Our deck robot's castors stick up through its chassis, beside the electronics. Design what carries one castor and keeps the grit its wheel throws up away from the boards.

Datum: the chassis plate's top, on the swivel axis. The plate has a 78 mm round opening there, and M4 nuts at 100 x 14 mm centres. The castor's top plate is 46 x 46 x 2 mm, with 4.5 mm holes at 34 x 34 mm, and its upper face must sit 30 mm above the datum. The wheel sweeps a circle of 36 mm radius as it swivels. A circuit board lies 45 mm above the datum.

With the driven wheels over a hollow, one castor carries about 105 N. We need 4,000 a year.

Keeping grit out asks for a closed cup with no seams. A bent sheet box would have open corners, so at 4,000 a year I die-cast it in A380 with walls about 2 mm thick.

Inside, the rim is 78 mm wide with 36 mm corners, close to the chassis's round opening, and clears the wheel's sweep by about 3 mm. It narrows to a 50 mm square roof that holds the castor's 46 mm plate. The walls lean about 25 degrees, so the casting leaves the die easily. It parts under the foot, where the gate enters.

The roof is too thin for a thread. Four bosses on its outside, 9 mm across and 4 mm high, bring the M4 threads to 6 mm, as deep as an M4 x 8 screw reaches through the castor's plate. They end 36 mm up, 9 mm below the board. A 112 x 25 mm foot carries the four chassis screws.

The model, in FreeCAD:

```python
"""Castor bracket. A closed cup over the chassis' well: it carries the castor, and keeps what its wheel throws up from the boards."""

import FreeCAD as App
import Part
from FreeCAD import Vector

PLATE_T = 3
SHEET_T = 2
CHASSIS_Z = 23
BASE_Z = CHASSIS_Z + PLATE_T
CASTOR_H = 56
CASTOR_HOLES = 34
CASTOR_WELL = 78
CUP_H, CUP_TOP, CUP_CORNERS, CUP_FOOT, CUP_SCREWS = CASTOR_H - BASE_Z, 50, (36, 6), (112, 25), (100, 14)  # inside sizes; corner radii at the rim and at the top
CUP_BOSS_D, CUP_BOSS_H = 9, 4
CLEAR = {3: 3.4, 4: 4.5, 5: 5.5, 6: 6.6}


def four(wide, long):
    return [(i * wide / 2, j * long / 2) for i in (-1, 1) for j in (-1, 1)]


def rounded_rectangle(wide, long, r, z=0):
    x, y = wide / 2 - r, long / 2 - r
    arcs = [
        Part.makeCircle(r, Vector(i * x, j * y, z), Vector(0, 0, 1), a, a + 90)
        for i, j, a in ((1, 1, 0), (-1, 1, 90), (-1, -1, 180), (1, -1, 270))
    ]
    edges = []
    for arc, following in zip(arcs, arcs[1:] + arcs[:1]):
        edges += [arc, Part.makeLine(arc.Vertexes[-1].Point, following.Vertexes[0].Point)]
    return Part.Wire(edges)


def cup_form(grow):
    """The room in which a castor swivels; grown by the wall, its bracket as a solid."""
    top = CUP_H + grow
    form = Part.makeLoft([
        rounded_rectangle(wide + 2 * grow, wide + 2 * grow, r + grow, z)
        for z, wide, r in zip((0, top), (CASTOR_WELL, CUP_TOP), CUP_CORNERS)
    ], True, True)
    rim = [e for e in form.Edges if abs(e.CenterOfMass.z - top) < 1e-3]
    return form.makeFillet(1.5 + grow, rim)


bracket = Part.Face(rounded_rectangle(*CUP_FOOT, 5)).extrude(Vector(0, 0, SHEET_T))
bracket = bracket.cut([Part.makeCylinder(CLEAR[4] / 2, SHEET_T, Vector(x, y, 0)) for x, y in four(*CUP_SCREWS)])
bracket = bracket.fuse(cup_form(SHEET_T)).removeSplitter()

# where the cup's wall meets the top of the foot
bracket = bracket.makeFillet(1.5, [
    e for e in bracket.Edges
    if abs(e.CenterOfMass.z - SHEET_T) < 1e-3 and abs(e.CenterOfMass.x) < CASTOR_WELL / 2 + SHEET_T
])

bosses = [Vector(x, y, CUP_H) for x, y in four(CASTOR_HOLES, CASTOR_HOLES)]
bracket = bracket.fuse([
    Part.makeCone(CUP_BOSS_D / 2 + 0.3, CUP_BOSS_D / 2, SHEET_T + CUP_BOSS_H, p) for p in bosses
]).removeSplitter()

# the full circles around the feet of the bosses
bracket = bracket.makeFillet(1, [
    e for e in bracket.Edges
    if len(e.Vertexes) == 1 and abs(e.CenterOfMass.z - CUP_H - SHEET_T) < 1e-3
])
bracket = bracket.cut([Part.makeCylinder(2, SHEET_T + CUP_BOSS_H, p) for p in bosses])  # M4
bracket = bracket.cut(cup_form(0))

result = bracket
Part.show(result)
```
